A cleaning head hangs from a machine's swing beam by an arm and this post. Datum: the midpoint between two M5 screws, 10 mm apart, on the beam's level underside.

- The arm is an upright PVC plate 6 mm thick, its plane at 45° to the line of the screws and its mid-plane 3 mm to one side of the datum. Looking out along the arm from the datum, with the beam overhead, that side and the nearer screw are both on the left.
- The arm's end edge is vertical, from 20.3 to 48 mm below the beam. A tongue along it runs 6 mm further, starting 8.1 mm from the datum.
- The joint with the arm is permanent and must not work loose.
- A knock puts 50 N on the head, square to the arm, 83 mm below the beam and 73 mm out from the datum.
- Spray of water and dilute ammonia-peroxide; no metal may be exposed to it.
- 300 a year.

Square PVC bar, 20 mm across, is sawn to 48 mm, the distance from the beam to the lower end of the joint with the arm. PVC stands the spray and lets the arm be cemented in and then hot-gas welded.

The arm arrives at 45°, on a corner of the bar. That corner is milled to a flat 12 mm wide, square to the arm. A mortise in it, 6.2 mm wide and 6 mm deep, takes the tongue, so the knock's twist bears on plastic as well as on the weld. The mortise is open below, so a cutter can run out, and its upper corners have a 2 mm radius.

Because the arm sits 3 mm off centre, one wall of the mortise starts as a thin edge and thickens to about 6 mm at the bottom; the weld covers that edge.

The M5 holes have 12 mm of thread, more than twice the screw's diameter, since PVC threads are weak.

CAD program (FreeCAD, mm):

```python
"""Post. The origin is on its lower end, z up; the datum under the beam is at z = POST_H."""

import FreeCAD as App
import Part
from FreeCAD import Vector
from math import cos, radians, sqrt

TILT = 38  # the cleaning head's jet, below level; the arm rises to the post at ARM_ANGLE - TILT
SHEET = 6  # at about 34 MPa the arm bears a knock on the head of 65 N sideways or 280 N downward
ARM_W = 23
ARM_ANGLE = 72
POST_W = 20
POST_TURN = 45
POST_H = 48
TENON, MORTISE_W, MORTISE_R, MORTISE_OVER = 6, 6.2, 2, 1.5  # the arm is cemented into the post, then welded
POST_SCREW, POST_PITCH = 5, 10  # two M5 hold it under the host's swing beam
POST_CORE, POST_TAP, POST_DEPTH = 4.2, 12, 15
SEAM_L = ARM_W / cos(radians(ARM_ANGLE - TILT))
POST_FLAT = POST_W / sqrt(2) - SHEET  # the corner behind the arm is cut square to it
MORTISE_H = SEAM_L + MORTISE_OVER

post = Part.makeBox(POST_W, POST_W, POST_H, Vector(-POST_W / 2, -POST_W / 2, 0))

corner = Part.makeBox(POST_W, 2 * POST_W, POST_H, Vector(-POST_FLAT - POST_W, -POST_W, 0))
corner.rotate(Vector(0, 0, 0), Vector(0, 0, 1), -POST_TURN)
post = post.cut(corner)

# mortise, open below
mortise = Part.makeBox(
    TENON, MORTISE_W, 2 * MORTISE_H, Vector(-POST_FLAT, -SHEET / 2 - MORTISE_W / 2, -MORTISE_H)
)
mortise = mortise.makeFillet(MORTISE_R, [e for e in mortise.Edges if e.BoundBox.XLength > TENON / 2])
mortise.rotate(Vector(0, 0, 0), Vector(0, 0, 1), -POST_TURN)
post = post.cut(mortise)

for x in (-POST_PITCH / 2, POST_PITCH / 2):
    top = Vector(x, 0, POST_H)
    post = post.cut(Part.makeCylinder(POST_CORE / 2, POST_DEPTH, top, Vector(0, 0, -1)))
    post = post.cut(Part.makeCylinder(POST_SCREW / 2, POST_TAP, top, Vector(0, 0, -1)))

result = post
Part.show(result)
```
